A remote-controlled wheel of about 8 kg rolls on 64 slats, one every 5.625°, hinged together in a belt 128 mm wide; 56 of them are of this kind. The flat underside lies 229.8 mm from the axle, on a 6.4 mm rib in the middle and on two rim rings, 6.4 mm thick, at the ends. The rings locate each slat by a tooth 2.8 mm high and 7.4 mm wide at its root; on every second slat the tooth is a dovetail, 10 mm wide at its tip. Hinge rods of 4.8 mm lie 4.2 mm above the underside, 11.5 mm to either side of the slat's centre. On top are toy-brick studs, 4.8 mm across, 1.8 mm high and 8 mm apart, reaching 240 mm radius in the middle. To steer, the tread needs a 300 mm arc across its middle and 3° shoulders. Indoor floors; 56 a year.

ABS suits a stud-covered piece, and 56 a year is printing work. Printed solid with the studs up, the layers run along the slat, the way it bends. With 80 N halfway between rib and ring, a span of 54 mm, the stress is near 12 MPa. Layers of 0.1 mm keep the crown smooth.

One dovetail channel runs the full length, 8 mm wide at the mouth and 3.2 mm deep. It slides onto the dovetails and also drops over the plain teeth, so the same slat fits both places. Its ends are flared to find the ring.

Each side has two knuckles, 4.6 mm wide, set 5 mm out of step with those on the other side. Identical slats therefore mesh. The eyes are 5.4 mm for the 4.8 mm rod, with countersunk mouths, so that a long rod threads through easily. The body narrows from 17.4 to 14 mm at the top, just enough for two rows of studs.

CAD program (build123d, mm):

```python
"""Slat."""

import math
from build123d import *

STUD, STUD_D, STUD_H, PLATE = 8, 4.8, 1.8, 3.2
PLAY, SLIDE = 0.2, 0.3  # room to push and to slide
LEAD = 0.4  # lead-in chamfer
R, TREAD_W, SLATS = 240, 128, 64
CROWN_R, SHOULDER = 300, 3  # the wheel leans on a crown 3 mm high: an arc in the middle, then straight shoulders at this angle
SLAT_T, SLAT_W, SLAT_TOP_W = 8.4, 17.4, 14  # thickness at the crown; width below and on top
SLAT_R = R - STUD_H - SLAT_T  # underside of the slats
SLAT_STEP = 360 / SLATS
ROD_D, KNUCKLE_R, KNUCKLE_Y, KNUCKLE_W = STUD_D, 4.2, 18, 5
HINGE_X = (SLAT_R + KNUCKLE_R) * math.tan(math.radians(SLAT_STEP / 2))
SLAT_L = TREAD_W - 2 * SLIDE
CHANNEL_W, CHANNEL_LIP, DOVETAIL = 8, 0.6, 0.6  # mouth, lip and flank slope of the channel for the rim teeth
SOCKET_D = 9
UP = (Align.CENTER, Align.CENTER, Align.MIN)
CUT = Mode.SUBTRACT


def level(z):
    return Plane.XY.offset(z)


def dovetail(width, height):
    """Corners of a dovetail that stands on the x axis."""
    half = [(width / 2, 0), (width / 2, CHANNEL_LIP), (width / 2 + DOVETAIL * (height - CHANNEL_LIP), height)]
    return half + [(-x, y) for x, y in reversed(half)]


def crown(height):
    """The section across the tread, up to that height in its middle."""
    slope, edge = math.radians(SHOULDER), TREAD_W / 2
    y, z = CROWN_R * math.sin(slope), height - CROWN_R * (1 - math.cos(slope))
    low = z - (edge - y) * math.tan(slope)
    with BuildSketch(Plane.YZ) as section:
        with BuildLine():
            Polyline((-y, z), (-edge, low), (-edge, 0), (edge, 0), (edge, low), (y, z))
            ThreePointArc((y, z), (0, height), (-y, z))
        make_face()
    return section.sketch


socket = False

back, stud_tops, eye = crown(SLAT_T), crown(SLAT_T + STUD_H), ROD_D / 2 + SLIDE
with BuildPart() as part:
    with BuildSketch(Plane.XZ):
        half = [(SLAT_W / 2, 0), (SLAT_W / 2, KNUCKLE_R + 1), (SLAT_TOP_W / 2, SLAT_T + PLAY)]
        Polygon(*half, *[(-x, z) for x, z in reversed(half)], align=None)
    extrude(amount=SLAT_L / 2, both=True)
    extrude(back, amount=SLAT_W, both=True, mode=Mode.INTERSECT)
    with BuildSketch(level(PLATE)):
        with GridLocations(STUD, STUD, 2, TREAD_W // STUD):
            Circle(STUD_D / 2)
        if socket:
            Rectangle(2 * STUD, 2 * STUD, mode=CUT)
    extrude(amount=SLAT_T)
    extrude(stud_tops, amount=SLAT_W, both=True, mode=Mode.INTERSECT)
    for side in (-1, 1):
        own, other = KNUCKLE_Y - side * KNUCKLE_W / 2, KNUCKLE_Y + side * KNUCKLE_W / 2
        with Locations(*[(side * HINGE_X, j * other, KNUCKLE_R) for j in (-1, 1)]):
            Box(2 * KNUCKLE_R + 4 * PLAY, KNUCKLE_W + 2 * PLAY, 3 * KNUCKLE_R, mode=CUT)
        with BuildSketch(*[Plane.XZ.offset(j * own) for j in (-1, 1)]):
            with Locations((side * HINGE_X, KNUCKLE_R)):
                Circle(KNUCKLE_R)
            with BuildLine():
                Polyline(*[(side * x, z) for x, z in ((7, 0), (HINGE_X + 1.5, 0), (HINGE_X + 2.6, 1.1), (HINGE_X, SLAT_T - 1), (7, SLAT_T - 1))], close=True)
            make_face()
        extrude(amount=KNUCKLE_W / 2 - PLAY, both=True)
        with Locations(*[Plane((side * HINGE_X, j * own + k * (KNUCKLE_W / 2 - PLAY), KNUCKLE_R), z_dir=(0, k, 0)) for j in (-1, 1) for k in (-1, 1)]):
            CounterSinkHole(eye, eye + LEAD, KNUCKLE_W / 2, counter_sink_angle=60)
    with BuildSketch(Plane.XZ):
        Polygon(*dovetail(CHANNEL_W, PLATE), align=None)
    extrude(amount=TREAD_W / 2, both=True, mode=CUT)
    for j in (-1, 1):  # both mouths of the channel are flared
        for y, flare in ((SLAT_L / 2 - 3 * LEAD, 0), (SLAT_L / 2, LEAD)):
            with BuildSketch(Plane.XZ.offset(j * y)):
                Polygon(*dovetail(CHANNEL_W + 2 * flare, PLATE + flare), align=None)
        loft(ruled=True, mode=CUT)
    if socket:  # not cut in this slat: the other eight have a window here for a peg
        Box(CHANNEL_W + 2 * DOVETAIL * (PLATE - CHANNEL_LIP), SOCKET_D + 2 * SLIDE, 2 * SLAT_T, align=UP, mode=CUT)

result = part.part
```
